A router's gantry and carriage roll on twelve of these wheels, 12,000 a year, each running in wood dust on a 90 degree aluminium ridge that is 3 mm high before its tip is rounded to 0.6 mm. The wheel turns on two 625 ball bearings (5 x 16 x 5 mm) with an 8 mm ring, 5 mm long, between their inner rings; its axle lies 13.46 mm from the surface that the ridge stands on, and the ridge's centre line is 11.5 mm from the plate that holds the axle. At worst, at a standstill, it takes about 230 N along the axle or 300 N across it.

The wheel should run quietly and wear before the aluminium ridge does, so it is acetal. I turn it from rod: the V and one bearing seat are cut in one clamping and run true to each other. Moulding would suit the number, but the thick middle would sink just where the seats are.

The groove is 21 mm across its root, before a 0.3 mm radius there, and 26 mm at the rim. The rim clears the rail by 0.46 mm, and the ridge's rounded tip stays off the root, so only the flanks carry.

At 15 mm wide, the wheel sets its bearings 10 mm apart between centres, to resist tilting under the side load. Their seats are 15.92 mm, a 0.08 mm press. The rib between them lies under the deepest part of the groove. Its 8.7 mm bore centres the ring, and it is relieved by 0.5 mm inside 14 mm diameter, so that it touches the outer rings only.

The model, in build123d:

```python
"""V-wheel."""

from build123d import *

LEAD_IN = 0.5  # chamfer at the mouths of the bearing seats
BEARING_W = 5
SHIM_T = 5
WHEEL_D, WHEEL_ROOT, WHEEL_SIDE = 26, 21, 20  # diameters: rim, root of the V, side faces
WHEEL_W, WHEEL_LAND, WHEEL_ROOT_R = 2 * BEARING_W + SHIM_T, 0.5, 0.3
WHEEL_SEAT, WHEEL_RIB = 15.92, 8.7  # press fit for the bearings; bore of the rib between them, which centres the shim
WHEEL_RELIEF_D, WHEEL_RELIEF = 14, 0.5  # the rib touches the outer rings only

half, groove, rib = WHEEL_W / 2, (WHEEL_D - WHEEL_ROOT) / 2, SHIM_T / 2 - WHEEL_RELIEF
with BuildPart() as wheel:
    with BuildSketch(Plane.XZ) as section:
        Polygon((WHEEL_RIB / 2, 0), (WHEEL_ROOT / 2, 0), (WHEEL_D / 2, groove), (WHEEL_D / 2, groove + WHEEL_LAND), (WHEEL_SIDE / 2, half), (WHEEL_SEAT / 2 + LEAD_IN, half),
                (WHEEL_SEAT / 2, half - LEAD_IN), (WHEEL_SEAT / 2, SHIM_T / 2), (WHEEL_RELIEF_D / 2, SHIM_T / 2), (WHEEL_RELIEF_D / 2, rib), (WHEEL_RIB / 2, rib), align=None)
        mirror(about=Plane.XZ)
        fillet(section.vertices().sort_by_distance((WHEEL_ROOT / 2, 0, 0))[0], WHEEL_ROOT_R)
    revolve(axis=Axis.Z)

result = wheel.part
```
